Design the driven pulley for the tilt axis in a robot's wrist. It bolts straight to the reducer's input: that face is the datum, outward positive. The input is 42 mm across, with six M3 threads on a 35.5 circle, and the fixed reducer housing lies 6 mm behind the face.

The belt is HTD 5M, 9 mm wide, its middle at +7.5. The motor's pulley has 32 teeth and the drive is one to one. Expect up to 5.7 N m and 4,600 rpm. Service staff should be able to slip the belt off towards the outside without removing the pulley, and the motor's pulley already guides it on both sides. Stay within 20 mm of the datum. 200 a year.

One to one means 32 teeth, so the pulley is 49.8 across its tips. It is turned from 6061-T6, which keeps the inertia on the motor low, and the grooves and holes are then cut on the mill.

Only the inner side has a flange, 56 across, 0.5 mm from the belt's edge. The outer side is open, so a slackened belt slides straight off.

A recess of 42, 3 deep, fits over the reducer's input and centres the pulley, while leaving 3 mm to the fixed housing. Six M3 screws hold it with heads sunk 7 mm. Their friction carries 6 × 3 kN × 0.15 × 0.01775 m = 48 N m, against 5.7, so no key is needed.

The tightest places are beside the counterbores, where 1.7 mm remains to the belt grooves and 1.5 mm to the bore. The belt pulls with only 5.7 / 0.0255 = 224 N there. A 26 mm bore takes out the middle.

CAD program (build123d, mm):

```python
"""Tilt pulley. The datum, the face of the reducer's input, lies at z = -88.5, and outward is -z."""

import math
from typing import NamedTuple
from build123d import *

CAP_SCREW = {  # ISO 4762: pitch, head, hexagon, clearance hole, counterbore
    3: (0.5, 5.5, 2.5, 3.4, 6.5), 4: (0.7, 7, 3, 4.5, 8), 5: (0.8, 8.5, 4, 5.5, 10), 6: (1, 10, 5, 6.6, 11),
    8: (1.25, 13, 6, 9, 15), 10: (1.5, 16, 8, 11, 17.5), 12: (1.75, 18, 10, 13.5, 20), 16: (2, 24, 14, 17.5, 26),
}


class Holes(NamedTuple):
    """Like holes in one face, whose z points out of the metal."""
    face: Plane
    spots: list
    d: float
    depth: float
    pitch: float = 0  # tapped, if it has one
    pilot: float = 0  # how much deeper the tap drill goes
    sink_d: float = 0
    sink: float = 0
    reamed: bool = False


class Turned(NamedTuple):
    """A round piece from z = start upward, in steps of (diameter, up to z)."""
    start: float
    outside: list
    inside: list = ()
    grooves: list = ()  # diameter, from z, to z
    edge: float = 0.5
    reliefs: list = ()  # grooves in the bore


def passing(face, spots, size, depth, sink=0):
    return Holes(face, spots, CAP_SCREW[size][3], depth, sink_d=CAP_SCREW[size][4] if sink else 0, sink=sink)


def polar(radius, angle):
    return radius * math.cos(math.radians(angle)), radius * math.sin(math.radians(angle))


def ring(radius, count, start=0):
    return [polar(radius, start + 360 * k / count) for k in range(count)]


def above(z, x=0, y=0):
    return Plane((x, y, z), (1, 0, 0), (0, 0, 1))


def below(z, x=0, y=0):
    return Plane((x, y, z), (1, 0, 0), (0, 0, -1))


class Compact(NamedTuple):
    """A reducer of the wrist's axes, with its own output bearing: z = 0 is the seat of the flange, and the output looks up."""
    flange_d: float
    flange: float
    circle: float
    screw: int
    body_d: float
    depth: float
    output: float
    length: float
    bore: float
    shaft: float
    output_d: float
    output_spots: list
    output_screw: int
    input_d: float
    input_spots: list
    input_screw: int
    ratio: float
    torque: tuple  # N m: rated and peak
    case_dowel: tuple  # diameter, spot
    output_dowel: tuple

    @property
    def input(self):
        return self.output + 1 - self.length

    @property
    def spots(self):
        return ring(self.circle / 2, 12, 15)


COMPACT_5 = Compact(115, 9, 102, 4, 90, 27.5, 21, 55.5, 0, 30, 76, ring(28, 12), 5, 42, ring(17.75, 6), 3, 123, (173, 346), (4, (51, 0)), (5, (16, 0)))
REDUCER_5_OUTPUT = -34
REDUCER_5_SEAT = REDUCER_5_OUTPUT - COMPACT_5.output
BELT_PITCH = 5
PULLEY_TEETH = 32
PULLEY_TO = 103
PULLEY_RIM = 56
BELT_LAND = 0.572
PULLEY_GROOVE = 3.3
PULLEY_GROOVE_DEEP = 2.2
PULLEY_R = PULLEY_TEETH * BELT_PITCH / (2 * math.pi)
PULLEY_D = 2 * (PULLEY_R - BELT_LAND)
INPUT_5 = REDUCER_5_SEAT + COMPACT_5.input
PULLEY_5 = Turned(-PULLEY_TO, [(PULLEY_D, INPUT_5 - 2.5), (PULLEY_RIM, INPUT_5 + 3)], [(26, INPUT_5), (COMPACT_5.input_d, INPUT_5 + 3)], edge=0.3)
PULLEY_5_HOLES = passing(below(PULLEY_5.start), COMPACT_5.input_spots, 3, INPUT_5 + PULLEY_TO, 7)


def spun(profile, face=Plane.XY, rounds=()):
    """A solid of revolution about the face's z from (radius, z) corners; rounds gives (corner, radius)."""
    with BuildPart() as solid:
        with BuildSketch(Plane(face.origin, face.x_dir, -face.y_dir)) as half:
            outline(profile, rounds)
        revolve(axis=Axis(face.origin, face.z_dir))
    return solid.part


def outline(points, rounds=()):
    """Adds a polygon to the sketch in hand, with the listed corners rounded."""
    shape = Face(Wire.make_polygon([(x, y, 0) for x, y in points]))
    for k, radius in rounds:
        shape = shape.fillet_2d(radius, [shape.vertices().sort_by_distance((*points[k], 0))[0]])
    add(shape)


def post(face, d, low, high):
    return Solid.make_cylinder(d / 2, high - low, face.offset(low))


def drill(*sets):
    """Cuts holes in the piece in hand. A thread is drawn at its major diameter, with the tap drill's hole below it."""
    for h in sets:
        mouth = [(h.sink_d / 2, 1), (h.sink_d / 2, -h.sink), (h.d / 2, -h.sink)] if h.sink else [(h.d / 2, 1)]
        pilot = [((h.d - h.pitch) / 2, -h.depth), ((h.d - h.pitch) / 2, -h.depth - h.pilot)] if h.pilot else []
        cutter = spun([(0, 1), *mouth, (h.d / 2, -h.depth), *pilot, (0, -h.depth - h.pilot)])
        add([h.face.location * Pos(x, y) * cutter for x, y in h.spots], mode=Mode.SUBTRACT)


def contour(start, steps, edge, side=1):
    """The (radius, z) corners of a row of steps with their edges broken; side is -1 in a bore."""
    points = []
    for k, (d, end) in enumerate(steps):
        before, after = (min(edge, side * (d - steps[n][0]) / 4) if 0 <= n < len(steps) else edge for n in (k - 1, k + 1))
        r, turned_to = d / 2, side > 0 or d > 12  # smaller holes are only drilled
        points += [(r - side * before, start), (r, start + before)] if turned_to and before > 0.1 else [(r, start)]
        points += [(r, end - after), (r - side * after, end)] if turned_to and after > 0.1 else [(r, end)]
        start = end
    return points


def turned(piece):
    """The solid of a turned piece."""
    inside = piece.inside or [(0, piece.outside[-1][1])]
    with BuildPart() as solid:
        add(spun(contour(piece.start, piece.outside, piece.edge) + contour(piece.start, inside, piece.edge, -1)[::-1]))
        for d, low, high in piece.grooves:
            top = max(size for size, end in piece.outside if low < end) / 2
            add(spun([(d / 2, low), (top + 1, low), (top + 1, high), (d / 2, high)]), mode=Mode.SUBTRACT)
        for d, low, high in piece.reliefs:
            add(post(Plane.XY, d, low, high), mode=Mode.SUBTRACT)
    return solid.part


def pulley_grooves(low, high):
    """Cuts the belt's grooves in the pulley in hand, a tooth on +y."""
    with BuildSketch(above(low), mode=Mode.PRIVATE) as grooves:
        with PolarLocations(PULLEY_D / 2 - PULLEY_GROOVE_DEEP + PULLEY_GROOVE, PULLEY_TEETH, 180 / PULLEY_TEETH):
            SlotOverall(2 * PULLEY_GROOVE, PULLEY_GROOVE)
    add(extrude(grooves.sketch, amount=high - low, dir=(0, 0, 1), mode=Mode.PRIVATE), mode=Mode.SUBTRACT)


with BuildPart() as pulley:
    add(turned(PULLEY_5))
    pulley_grooves(PULLEY_5.start, PULLEY_5.outside[0][1])
    drill(PULLEY_5_HOLES)

result = pulley.part
```
